- Stops and holds a crawler inside a steel pipe of 178 mm radius. There is one pad each side, and one shape should fit both.
- It is fixed to a flat steel carrier, 86 mm along the pipe and 48 mm high, centred 30 mm below the pipe's axis.
- Released, the carrier's face is upright and 133 mm from the pipe's centre plane.
- The carrier hangs on a lever. Its middle is 142 mm along from the hinge, and the hinge lies 19 mm behind the face's plane. The lever can swing out 12°, and the carrier tilts with it.
- Pressing force 1.5 kN; friction along the pipe up to 0.9 kN, either way.
- Oil mist, water and scale.
- 80 a year.

Rubber grips a dirty steel wall, and NBR tolerates the oil mist. I mould it in a simple press mould that parts at the flat back, and the ends taper 1 mm so that it comes out.

The carrier tilts as it swings, so a flat pad would bite on one end. I crown it 6 mm along the pipe, which is a radius of 150 mm. That touches fairly at any tilt up to 16°, more than the lever's 12°.

Below the pipe's axis the wall leans in. Over 48 mm of height it comes inward by 48 x 30 / 178 = 8.1 mm, so the pad is 23 mm thick at its top edge and 15 mm at its bottom edge. Fore and aft it is symmetrical, and fits either side.

It meets the wall at about 9° of swing. The remaining 3° can't all go to wear. At 11.5°, after about 7 mm, the carrier's lower corner farthest from the hinge is 114 + 185 sin 11.5° + 19 cos 11.5° = 169.5 mm from the centre plane, and the wall there, 54 mm below the axis, is at 169.6 mm: steel would rub on steel. So the pad must be changed after 4 mm of wear, at about 10.4° of swing, while 3 mm of rubber still covers that corner. Friction loads the back with only 900 / (86 x 48) = 0.22 MPa.

CAD program (FreeCAD, mm):

```python
"""Brake pad. Crowned along the pipe so that it seats at any swing, and sloped across it like the wall.

The origin is the middle of the pad's back: X runs along the pipe, Y up, Z out toward the wall. BRAKE_Z is the pad's height from the pipe's axis.
"""

import FreeCAD as App
import Part
from FreeCAD import Vector

PIPE_R = 178
BRAKE_Z = -30
LEVER_R = 12
PAD_L = 86
PAD_H = 48
PAD_CROWN = 6
PAD_OUT = 38
CARRIER_T = 6
PAD_BACK = LEVER_R + 1 + CARRIER_T

profiles = []
for side in (-1, 1):
    y = side * PAD_H / 2
    top = PAD_OUT - PAD_BACK + side * PAD_H / 2 * -BRAKE_Z / PIPE_R
    right = Vector(PAD_L / 2 - 1, y, top - PAD_CROWN)
    left = Vector(1 - PAD_L / 2, y, top - PAD_CROWN)
    sides = Part.makePolygon([right, Vector(PAD_L / 2, y, 0), Vector(-PAD_L / 2, y, 0), left])
    crown = Part.Arc(left, Vector(0, y, top), right).toShape()
    profiles.append(Part.Wire(sides.Edges + [crown]))

pad = Part.makeLoft(profiles, True, True)

result = pad
Part.show(result)
```
